This is the outer shell of a pool cleaner, which stands in strong sun and chlorinated water. We need 10,000 a year. Datum: the machine's middle on the floor; x along the rollers, y travel, z up.

It must clear two rollers, 100 across and 322 long over their caps, at y ±157, z 50. The chassis offers decks at z 140 and, on each side, two 4.2 mm screws at y ±97, z 54, crossing a gap from x 202.2 to 204.7 between the side support and the track cover, which is fitted after the shell. The spine between the lids is also fastened with the shell on, by a 3.5 mm screw on each side at y 0, z 209, its head 6.7 across.

Two lids share an opening of 366 x 338 at z 200, with 0.8 to spare all round; their catches, 40 wide, reach down to z 188 at y ±165. A 38 mm square button at each end, z 172, turns on a 3 x 60 pin at y ±168, z 147.

Handle spacers, 14 across, pass at z 188: the left one stays, the right one travels 40 each way along y. A 10 mm cable, already fitted, leaves at +x, y −14, z 123.

Sun decides the material: ASA keeps its colour and toughness outdoors better than ABS. The shell is injection moulded with 3 mm walls, and its sides lean inward toward the top, which also lets it leave the mould.

Arches 330 mm wide and open up to z 133 clear the rollers. Since the cable is already in place, its slot is 14 mm wide and open at the skirt, so the shell can be lowered over it. The right spacer gets a slot of 96.2 x 15 mm, the left one a round hole.

Four tabs hang below the skirt into the 2.5 mm gaps at the screws. They are about 2.3 mm thick there, so they slip past the side support freely. The track cover's screws then pass through them and clamp them between cover and support, which holds the shell.

Inside, ribs stand on the decks and carry a hand's push. The middle ones have keyholes, open below, into which the button's pin snaps. A ledge, 6 mm wide, runs round under the lids.

The part in CadQuery (millimetres):

```python
"""Shell."""

import math
import cadquery as cq

BOTH = (1, -1)
WALL, THIN, DRAFT, FINE_DRAFT = 3, 2.5, 1, 0.65
PIN_PRESS = 0.02
CLEAR = {3.5: 3.9, 4.2: 4.6, 4: 4.5, 6: 6.4}
SHELL_ROWS = [(81, 208, 187), (135, 203.5, 185), (188, 198, 179.5), (226, 192.5, 173.5)]  # z, half width, half length
SHELL_RADII = (2000, 1800, 41)  # in plan: sides, ends, corners
SKIRT_Z, SHOULDER_R = SHELL_ROWS[0][0], 5
SEAM, SEAM_RADII, SEAM_Z, LEDGE_W = (183, 169), (2500, 1500, 26), 200, 6
CROWN_Z = -436
RIM_R = 660
LEDGE_R = 655
ARCH_W, ARCH_Z, ARCH_R = 330, 133, 26
SHELL_RIB_X, SHELL_RIB_Y = (25, 100), 163.4
TAB_X, TAB_W, TAB_Z = (202.2, 204.7), 16, 46
PIN_D = 3
CATCH_W = 40
BUTTON = 38
BUTTON_R = 12
BUTTON_Z = 172
ROCKER_Y = 168
ROCKER_Z = 147
ROCKER_PIN_L = 60
DECK_Z = 140
SPINE_SCREW_Z = 209
ROLLER_Z = 50
COVER_SCREWS = [(s * 97, 54) for s in BOTH]
CABLE_D = 10
CABLE_Y = -14
CABLE_Z = 123
PIVOT_Z = 188
SPACER_D = 14
SKEW_SLOT = (96.2, 15)


def tan(degrees):
    return math.tan(math.radians(degrees))


def rounded(w, h, r):
    """A rectangle with round corners."""
    return cq.Sketch().rect(w, h).vertices().fillet(r)


def twice(part):
    """The part, and the same half a turn round z."""
    return part.union(part.rotate((0, 0, 0), (0, 0, 1), 180))


def crown(r):
    """All that lies under the crown of radius r."""
    return cq.Workplane(cq.Plane((-300, 0, CROWN_Z), (0, 0, -1), (1, 0, 0))).circle(r).extrude(600)


def plan(z, a, b, radii, inset):
    """The body's outline at height z: four long arcs, a and b from the middle, and four corner arcs."""
    side, end, corner = radii
    p, q = cq.Vector(a - side, 0, 0), cq.Vector(0, b - end, 0)
    span, rp, rq = (q - p).Length, side - corner, end - corner
    along, way = (rp ** 2 - rq ** 2 + span ** 2) / (2 * span), (q - p).normalized()
    centre = p + way * along + cq.Vector(-way.y, way.x, 0) * math.sqrt(rp ** 2 - along ** 2)
    u, v = (centre - p).normalized(), (centre - q).normalized()
    first, middle, last = (centre + w * (corner - inset) for w in (u, (u + v).normalized(), v))
    quarter = [(a - inset, 0), (first.x, first.y), (middle.x, middle.y), (last.x, last.y)]
    half = quarter + [(0, b - inset)] + [(-x, y) for x, y in quarter[:0:-1]]
    ring = [cq.Vector(s * x, s * y, z) for s in BOTH for x, y in half]
    return cq.Wire.assembleEdges(
        [cq.Edge.makeThreePointArc(ring[k - 1], ring[k], ring[k + 1]) for k in range(0, 16, 2)]
    )


def seam(inset, draft, z0=180, z1=240):
    """The lids' outline as a drafted column."""
    outlines = [plan(z, *SEAM, SEAM_RADII, inset + (z - SEAM_Z) * tan(draft)) for z in (z0, z1)]
    return cq.Workplane(obj=cq.Solid.makeLoft(outlines, True))


def skin(inset):
    """The body's column cut to a crown, with its top edge rounded."""
    column = cq.Solid.makeLoft([plan(*row, SHELL_RADII, inset) for row in SHELL_ROWS])
    return (
        cq.Workplane(obj=column)
        .intersect(crown(RIM_R - inset))
        .faces(">Z")
        .edges()
        .fillet(SHOULDER_R - inset)
    )


def lid_recess(grow):
    return seam(-grow, -DRAFT).cut(crown(LEDGE_R - grow))


def shell_end_windows(reach=230):
    """Brush arch and button window of the rear end."""
    depth = reach - 171
    flare = depth * tan(DRAFT)
    arch = (
        cq.Workplane("XZ", origin=(0, reach, ROLLER_Z))
        .placeSketch(rounded(ARCH_W + 2 * flare, 2 * (ARCH_Z - ROLLER_Z) + 2 * flare, ARCH_R + flare))
        .extrude(depth, taper=DRAFT)
    )
    window = (
        cq.Workplane("XZ", origin=(0, reach, BUTTON_Z + 0.2))
        .placeSketch(rounded(BUTTON + 1.4, BUTTON + 1.6, BUTTON_R + 0.7))
        .extrude(reach - 173)
    )
    return arch.union(window)


def shell_side_windows(reach=230):
    """Pivot hole or skew slot, cable slot, screw holes."""
    start = 186
    depth = reach - start
    spine_hole = cq.Workplane("YZ", origin=(start, 0, SPINE_SCREW_Z)).circle(9 / 2).extrude(depth)
    cover_holes = (
        cq.Workplane("YZ", origin=(200, 0, 0))
        .pushPoints(COVER_SCREWS)
        .circle(CLEAR[4.2] / 2)
        .extrude(reach - 200)
    )
    holes = spine_hole.union(cover_holes).mirror("YZ", union=True)
    pivot_hole = cq.Workplane("YZ", origin=(-reach, 0, PIVOT_Z)).circle((SPACER_D + 2.5) / 2).extrude(depth)
    slot_w, slot_top = CABLE_D + 4, CABLE_Z + 8
    cable_slot = (
        cq.Workplane("YZ", origin=(start, CABLE_Y, SKIRT_Z))
        .slot2D(2 * (slot_top - SKIRT_Z), slot_w, 90)
        .extrude(depth)
    )
    skew_slot = cq.Workplane("YZ", origin=(start, 0, PIVOT_Z)).slot2D(*SKEW_SLOT).extrude(depth)
    return holes.union(pivot_hole).union(cable_slot).union(skew_slot)


def shell_opening():
    catch = cq.Workplane("XY").box(CATCH_W + 2, 12, 20).translate((0, SEAM[1] - 6.4, 200))
    return seam(LEDGE_W, 0).union(twice(catch))


inner, outer = TAB_X
gusset = [(inner - 0.25, SKIRT_Z + 3), (outer + 0.25, SKIRT_Z + 3), (inner + 0.3, SKIRT_Z + 18), (inner - 0.4, SKIRT_Z + 18)]

# they stand on the deck; the middle ones grip the button's pin in keyholes
pin = (
    cq.Workplane("YZ", origin=(0, ROCKER_Y, ROCKER_Z))
    .circle(PIN_D / 2 - PIN_PRESS)
    .extrude(ROCKER_PIN_L, both=True)
)
keyhole = cq.Workplane("XY").box(2 * ROCKER_PIN_L, PIN_D - 0.44, 30).translate((0, ROCKER_Y, ROCKER_Z - 15))
ribs = (
    cq.Workplane("YX", origin=(0, 0, 200))
    .pushPoints([(SHELL_RIB_Y + 15 - (x > 50) * 2, s * x) for x in SHELL_RIB_X for s in BOTH])
    .rect(30, 2.6)
    .extrude(200 - DECK_Z, taper=FINE_DRAFT)
    .intersect(skin(WALL / 2))
    .cut(lid_recess(THIN / 2))
    .cut(pin)
    .cut(keyhole)
)

# clamped between the side supports and the track covers
tabs = (
    cq.Workplane("YX", origin=(0, 0, SKIRT_Z + 3))
    .pushPoints([(y, (inner + outer) / 2) for y, _ in COVER_SCREWS])
    .rect(TAB_W, outer - inner + 0.5)
    .extrude(SKIRT_Z + 3 - TAB_Z, taper=FINE_DRAFT)
)
for y, _ in COVER_SCREWS:
    tabs = tabs.union(
        cq.Workplane("XZ", origin=(0, y, 0)).polyline(gusset).close().extrude(TAB_W / 2, both=True)
    )

shell = (
    skin(0)
    .cut(skin(WALL).cut(lid_recess(THIN)))
    .cut(lid_recess(0))
    .cut(twice(shell_end_windows()))
    .union(twice(ribs.union(tabs)))
    .cut(shell_opening())
    .cut(shell_side_windows())
)

result = shell
```
